- Closes the motor end of a robot's shoulder barrel and the cable opening below it.
- Datum: the shoulder axis and the barrel's machined end face.
- The face is a ring from Ø252 to Ø268, joined to a land 130 mm wide that runs down to 207 below the axis, from 73 on one side to 57 on the other.
- Metal to fix to: a Ø24 boss on each side, 118 out from the axis and 4 below it, and the foot of the land.
- The motor's encoder, Ø96, ends 37 beyond the face; its plug reaches 60 from the axis.
- Power and encoder leads rise through an opening 102 wide, whose lower edge is 179 below the axis. The encoder lead runs about 20 outside the face.
- No load but knocks. IP54, painted. A bead of flange sealant, not drawn, closes the joint.
- The cover comes off for motor service, without wires on it.
- 400 a year.

One shell has to cover a round motor end and a cable way beneath it. That makes a deep, uneven shape, which sand casting in A356 gives cheaply at 400 a year. It is cast rim up, then faced and drilled.

A shallow cone, Ø264 at the rim, ends 54 mm beyond the face. With a wall of about 6 mm its inside clears the encoder by 11. A duct 126 wide runs down from it over the lead opening, so the leads bend up to the motor under cover. Above the axis the duct swells to 114 beyond the face.

Draft of 1.5° frees the duct's sides from the sand. Three M5 screws hold the cover, two beside the axis and one at the duct's foot. Each stands in a solid column with its head sunk, and clamps 8 mm of metal, so one screw length serves all three.

CAD program (FreeCAD, mm):

```python
"""J2 cover, which closes the shoulder barrel.

It is drawn where it stands on the robot, z up: the shoulder axis, J2, runs along y at x = 150, z = 590,
and the barrel's end face is y = -186. The cover stands out toward -y; the land reaches 57 toward +x and 73 toward -x.
"""

import math
import FreeCAD as App
import Part
from FreeCAD import Vector

J2_X, J2_Z = 150, 590
J2 = (J2_X, J2_Z)
DRAFT = 1.5  # degrees, on sand castings
STOCK = 3  # on cast faces that are machined
WALL = 5  # usual for cast covers; this one is 1 thicker


def polar(radius, degrees, centre):
    return centre[0] + radius * math.cos(math.radians(degrees)), centre[1] + radius * math.sin(math.radians(degrees))


BARREL_Y = (-186, 85)
DUCT_X, DUCT_Z = (79, 205), 385
DUCT = [(-170, 730), (-262, 718), (-300, 665), (-300, 640), (-243, 588), (-243, 370), (-170, 370)]
DUCT_RADII, DUCT_ROOM_RADII = [6, 16, 30, 30, 110, 6, 6], [6, 10, 24, 24, 116, 6, 6]
J2_COVER_D, J2_COVER_TIP = 264, (116, -240)
J2_COVER_SCREWS = [polar(118, a, J2) for a in (-2, 182)] + [((DUCT_X[0] + DUCT_X[1]) / 2, DUCT_Z + 12)]
CLEARANCE, COUNTERBORE = 5.5, 10  # diameters for an M5 screw
GRIP, SINK = 8, 55


def outline(corners, radii):
    """A polygon with round corners; radii lists one for each corner."""
    arcs = []
    for before, here, after, r in zip(corners[-1:] + corners[:-1], corners, corners[1:] + corners[:1], radii):
        a = (before - here).normalize()
        b = (after - here).normalize()
        half = a.getAngle(b) / 2
        reach = r / math.tan(half)
        middle = here + (a + b).normalize() * (r / math.sin(half) - r)
        arcs.append((here + a * reach, middle, here + b * reach))
    edges = []
    for arc, following in zip(arcs, arcs[1:] + arcs[:1]):
        edges.append(Part.Arc(*arc).toShape())
        edges.append(Part.LineSegment(arc[2], following[0]).toShape())
    return Part.Wire(edges)


def inset(corners, wall):
    """The corners of a counter-clockwise polygon, moved inward by a wall."""
    moved = []
    for before, here, after in zip(corners[-1:] + corners[:-1], corners, corners[1:] + corners[:1]):
        normals = []
        for p, q in ((before, here), (here, after)):
            normals.append(Vector(p[1] - q[1], q[0] - p[0], 0).normalize())
        a, b = normals
        corner = Vector(here[0], here[1], 0) + (a + b) * (wall / (1 + a.dot(b)))
        moved.append((corner.x, corner.y))
    return moved


def j2_cover_form(wall):
    """The outside of the J2 cover, or with a wall the room in it."""
    rim = BARREL_Y[0] + STOCK
    r, tip = J2_COVER_D / 2 - 1.6 * wall, J2_COVER_TIP[1] + wall
    shoulder = rim - 11
    out = Vector(0, -1, 0)
    band = Part.makeCone(r + 0.3, r, rim - shoulder, Vector(J2_X, rim, J2_Z), out)
    dome = Part.makeCone(r, J2_COVER_TIP[0] / 2 - wall / 2, shoulder - tip, Vector(J2_X, shoulder, J2_Z), out)

    corners = [Vector(DUCT_X[0], y, z) for y, z in inset(DUCT, wall)]
    profile = outline(corners, DUCT_ROOM_RADII if wall else DUCT_RADII)
    duct = Part.Face(profile).extrude(Vector(DUCT_X[1] - DUCT_X[0], 0, 0))

    top = math.sqrt((J2_COVER_D / 2) ** 2 - 25 ** 2) + J2_Z - 3 - wall
    side = [(DUCT_X[0] + wall, DUCT_Z + wall), (DUCT_X[1] - wall, DUCT_Z + wall), (DUCT_X[1] - wall, top - 12), (J2_X, top + 2), (DUCT_X[0] + wall, top - 20)]
    end = -310
    narrowing = (rim - end) * math.tan(math.radians(DRAFT))
    wide = outline([Vector(x, rim, z) for x, z in side], [6] * 5)
    narrow = outline([Vector(x, end, z) for x, z in inset(side, narrowing)], [6 - narrowing] * 5)
    duct = duct.common(Part.makeLoft([wide, narrow], True, True))

    return band.fuse(dome).removeSplitter().fuse(duct).removeSplitter()


def cast_j2_cover():
    room = j2_cover_form(WALL + 1)
    start, end = -260, BARREL_Y[0] + STOCK
    length = end - start
    for x, z in J2_COVER_SCREWS:
        boss = Part.makeCone(13, 13 - length * math.tan(math.radians(DRAFT)), length, Vector(x, start, z), Vector(0, 1, 0))
        room = room.cut(boss)
    return j2_cover_form(0).cut(room)


cover = cast_j2_cover()
cover = cover.cut(Part.makeBox(300, 10, 400, Vector(0, BARREL_Y[0], 360)))
seat = BARREL_Y[0] - GRIP
for x, z in J2_COVER_SCREWS:
    cover = cover.cut(Part.makeCylinder(CLEARANCE / 2, GRIP, Vector(x, seat, z), Vector(0, 1, 0)))
    cover = cover.cut(Part.makeCylinder(COUNTERBORE / 2, SINK, Vector(x, seat, z), Vector(0, -1, 0)))

result = cover.removeSplitter()
Part.show(result)
```
